Coupling between a reducer and a long drive tube in a robot's forearm. Lengths are measured forward from the reducer's output face.
- Reducer: flat output face, 134 mm across, with eight M8 threads, 16 mm deep, on a 100 mm circle.
- Tube end: external involute spline, 54 teeth, module 1.25, 20°, 70 mm over the tips, toothed from 6 to 40 mm.
- Torque 713 N m when the brake stops the axis, both ways, with little play.
- The tube has its own bearings. It must be free to shift lengthwise and mustn't be forced sideways.
- The reducer, with this part on it, is pushed over the tube end by hand, a heavy unit on a hoist.
- 200 a year.

Pushing a hoisted unit over 54 fine teeth is the awkward moment, so the mouth is a funnel. It narrows from 73.5 to 65.5 mm over 4 mm, and finds a 70 mm spline that is up to 1.7 mm off centre.

The body is C45, turned to the reducer's 134 mm and 40 mm long, with the internal spline broached right through. A loose spline rather than a clamped joint lets the tube float.

Some 30 mm of tooth engages. At 713 N m the flanks share 713 / 0.034 = 21 kN, about 6 MPa if all teeth bear, which is low enough for unhardened steel.

Eight M8 screws of class 10.9 hold the hub by friction: 8 × 24 kN × 0.14 × 50 mm = 1,340 N m, nearly twice the load. Their heads are sunk 10 mm. That leaves a 30 mm grip, so M8 × 45 screws reach 15 mm into the reducer.

Nothing centres the hub on the reducer's flat face. Its 9 mm screw holes alone would let it sit 0.5 mm off centre, the spline gives way by only 0.02 mm, and the rest would force the tube sideways. So the rim is turned last, on a mandrel in the spline, and swings by no more than 0.01 mm against it. On the bench the hub is tapped true on the reducer before its screws are tightened, until a dial gauge on the rim swings by no more than 0.02 mm in a turn, and it is gauged again when they are tight. Together that leaves the spline (0.01 + 0.02) / 2 = 0.015 mm off centre at most, which its play takes up.

CAD program (build123d, mm):

```python
"""Outer hub."""

import math
from build123d import *

LEAD_IN = 0.5
SPLINE_PLAY = 0.02
CLEAR = {3: 3.4, 4: 4.5, 5: 5.5, 6: 6.6, 8: 9, 10: 11, 12: 13.5, 16: 17.5, 20: 22}
SINK = {4: 8, 5: 9.5, 6: 11, 8: 15, 10: 18, 12: 20, 16: 26, 20: 33}
LARGE_REDUCER = dict(flange=195, thick=16, pcd=180, screw=6, screws=12, body=160, depth=44, face=32, tail=52, bore=52, shaft=62, output=134, output_pcd=100, output_screw=8, hub=70, hub_pcd=61)  # size 45
SMALL_REDUCER = dict(flange=147, thick=11, pcd=132, screw=5, screws=8, body=115, depth=32.5, face=25, tail=39.5, bore=36, shaft=44, output=97, output_pcd=72, output_screw=5, hub=54, hub_pcd=45)  # size 32
REDUCER = {4: LARGE_REDUCER, 5: SMALL_REDUCER}
SPLINE_MODULE = 1.25
SPLINE_TEETH = {4: 54, 5: 34}
TUBE_HUB = {4: 40, 5: 28}
TOP = Plane.XY
CUT = Mode.SUBTRACT


def sin(degrees):
    return math.sin(math.radians(degrees))


def cos(degrees):
    return math.cos(math.radians(degrees))


def polar(radius, angle, about=(0, 0)):
    return about[0] + radius * cos(angle), about[1] + radius * sin(angle)


def ring(pcd, count, start=0, about=(0, 0)):
    return [polar(pcd / 2, start + 360 * k / count, about) for k in range(count)]


def outline(corners, inset=0):
    """A polygon through corners (u, v) or (u, v, radius)."""
    with BuildSketch() as sketch:
        points = [c[:2] for c in corners]
        clockwise = sum(a[0] * b[1] - a[1] * b[0] for a, b in zip(points, points[1:] + points[:1])) < 0
        Polygon(*(points[::-1] if clockwise else points), align=None)
        for u, v, radius in (c for c in corners if len(c) > 2 and c[2]):
            fillet(sketch.vertices().sort_by_distance((u, v, 0))[0], radius)
        if inset:
            offset(amount=-inset)
    return sketch.sketch


def prism(plane, sketch, start, end, draft=0, edge=0, mode=Mode.ADD):
    """Extrudes a sketch between two levels of a plane; it narrows by draft and its far edge is rounded."""
    with BuildPart() as slab:
        extrude(sketch, amount=abs(end - start), dir=(0, 0, 1), taper=draft)
        if edge:
            fillet(slab.faces().sort_by(Axis.Z)[-1].edges(), edge)
    solid = slab.part if end > start else slab.part.mirror(Plane.XY)
    add(solid.moved(plane.offset(start).location), mode=mode)


def discs(plane, d, start, end, at=((0, 0),), mode=Mode.ADD):
    low = plane.offset(min(start, end))
    add([Solid.make_cylinder(d / 2, abs(end - start), low.shift_origin(low.from_local_coords(p))) for p in at], mode=mode)


def holes(plane, d, start, end, at=((0, 0),)):
    discs(plane, d, start, end, at, CUT)


def sunk(plane, size, face, seat, end, at):
    """Counterbored holes for cap screws."""
    holes(plane, SINK[size], face, seat, at)
    holes(plane, CLEAR[size], seat, end, at)


def revolved(points, plane=TOP, at=(0, 0), mode=Mode.ADD):
    """Revolves corners (radius, level) or (radius, level, fillet) about a plane's normal."""
    section = outline(points).moved(Plane.XZ.location)
    with BuildPart() as body:
        revolve(section.faces(), Axis.Z)
    add(body.part.moved(plane.location * Pos(*at)), mode=mode)


def broken(points):
    """Chamfers the square outer corners of an anticlockwise section."""
    points = [p for k, p in enumerate(points) if math.dist(p, points[k - 1]) > 1e-6]
    result = []
    for a, b, c in zip(points[-1:] + points, points, points[1:] + points[:1]):
        into, out = Vector(b) - Vector(a), Vector(c) - Vector(b)
        if b[0] > 0 and min(into.length, out.length) > 2.2 * LEAD_IN and into.normalized().cross(out.normalized()).Z > 0.999:
            result += [tuple(Vector(b) + way.normalized() * LEAD_IN)[:2] for way in (-into, out)]
        else:
            result.append(b)
    return result


def steps(start, *rounds):
    """Section corners of diameters (d, end level) that follow each other from a start level."""
    levels = [start, *(end for _, end in rounds)]
    return [(d / 2, z) for (d, _), a, b in zip(rounds, levels, levels[1:]) for z in (a, b)]


def involute(angle):
    return math.tan(angle) - angle


def gap_angle(module, teeth, r, play):
    """Half the angle, in radians, of a gap between 20 degree involute teeth at a radius; each gear gives half of the play."""
    pitch = module * teeth / 2
    return (math.pi * module + play) / 4 / pitch - involute(math.radians(20)) + involute(math.acos(pitch * cos(20) / r))


def spline_bore(teeth):
    """The corners of a broached involute spline; one tooth is centred on +x."""
    radii = [SPLINE_MODULE * (teeth / 2 + height) for height in (-0.9, 0.1, 1.2)]
    side = [(r, math.degrees(gap_angle(SPLINE_MODULE, teeth, r, -3 * SPLINE_PLAY))) for r in radii]
    return [polar(r, 360 * k / teeth + s * angle) for k in range(teeth) for s in (-1, 1) for r, angle in side[::s]]


def tube_hub(axis):
    """The funnel at its mouth leads the spline in. The rim is turned last, true to the spline, and the hub is set on the reducer by it."""
    reducer, length, teeth = REDUCER[axis], TUBE_HUB[axis], SPLINE_TEETH[axis]
    minor, mouth = SPLINE_MODULE * (teeth - 1.6) / 2, SPLINE_MODULE * teeth / 2 + 3
    revolved(broken([*steps(0, (reducer["output"], length)), (mouth, length), (minor, length - 4), (minor, 2), (mouth, 2), (mouth, 0)]))
    prism(TOP, outline(spline_bore(teeth)), 0, length, mode=CUT)
    sunk(TOP, reducer["output_screw"], length, length - 10, 0, ring(reducer["output_pcd"], 8))


with BuildPart() as hub:
    tube_hub(4)

result = hub.part
```
